An emergency stop button stands too far out of a robot's end when it is mounted straight on the skin. Make the housing that sets it back.

The skin is 2 mm sheet with a 50.4 hole; flat metal reaches 30 from the hole's centre. The button needs a 22.3 panel hole. Its body is 29.5 in diameter for the first 11 mm, and its 40 mm head starts 25 and ends 37 in front of the panel. When struck, the head goes 5 in and latches there until it is twisted. A bumper below stands 20 out from the skin, and the head mustn't pass that line, yet must stay easy to hit and to twist free.

A palm may strike it with 300 N. Access from behind is free. Two per robot, 400 a year.

The head ends 37 in front of its panel and may stand 20 out, so the panel must lie at least 17 behind the skin. I put it at 19: the head then ends 18 out, 2 inside the bumper's line, and its underside is 6 clear of the skin and 4 clear of the flange. Latched, it sits 5 deeper: its underside lies 1 below the flange's face, and fingers twist it free by the 11 that still stand out.

The shape is round throughout, so it is turned from 6061 bar and painted. A 58 x 2 flange covers the hole's edge. The outside carries an M50 x 1.5 thread for a standard gland nut, with no screws to show. The 45 bore clears the button's body all round, and the 3 mm floor has the 22.3 hole.

Behind the thread the wall is 1.4 thick. A 300 N blow over its 204 mm² makes 1.5 MPa. The floor bears more, as the button's body presses on it 7.75 inside the bore's wall: across a diameter that bends it with 300 x 7.75 / π = 740 N mm. Its section there, 22.7 wide and 3 thick, has 34 mm³, so it sees about 22 MPa, a tenth of what 6061-T6 yields at.

The part in CadQuery (millimetres):

```python
"""Stop cup."""

import cadquery as cq

BUTTON_HOLE = 22.3  # IEC 60947-5-1 panel hole
LEAD_IN = 0.5
STOP_CUP_D, STOP_CUP_FLANGE, STOP_CUP_L, STOP_CUP_BORE, STOP_CUP_FLOOR, STOP_CUP_THREAD = 50, 58, 22, 45, 3, (2.5, 13)

STOP_CUP_RIM = 2
STOP_CUP_CORE = 47.8


def make_stop_cup():
    """The well that the stop button sits in; M50 x 1.5 for a gland nut."""
    near, far = STOP_CUP_THREAD
    return (
        cq.Workplane("XZ")
        .polyline([
            (STOP_CUP_BORE / 2, STOP_CUP_RIM - 1),
            (STOP_CUP_BORE / 2 + 1, STOP_CUP_RIM),
            (STOP_CUP_FLANGE / 2 - 1, STOP_CUP_RIM),
            (STOP_CUP_FLANGE / 2, STOP_CUP_RIM - 1),
            (STOP_CUP_FLANGE / 2, 0),
            (STOP_CUP_CORE / 2, 0),  # the thread's relief
            (STOP_CUP_CORE / 2, -near),
            (STOP_CUP_D / 2, -near),
            (STOP_CUP_D / 2, 1 - far),
            (STOP_CUP_CORE / 2, -far),
            (STOP_CUP_CORE / 2, LEAD_IN - STOP_CUP_L),
            (STOP_CUP_CORE / 2 - LEAD_IN, -STOP_CUP_L),
            (BUTTON_HOLE / 2, -STOP_CUP_L),
            (BUTTON_HOLE / 2, STOP_CUP_FLOOR - STOP_CUP_L),
            (STOP_CUP_BORE / 2, STOP_CUP_FLOOR - STOP_CUP_L),
        ])
        .close()
        .revolve(360, (0, 0, 0), (0, 1, 0))
    )


result = make_stop_cup()
```
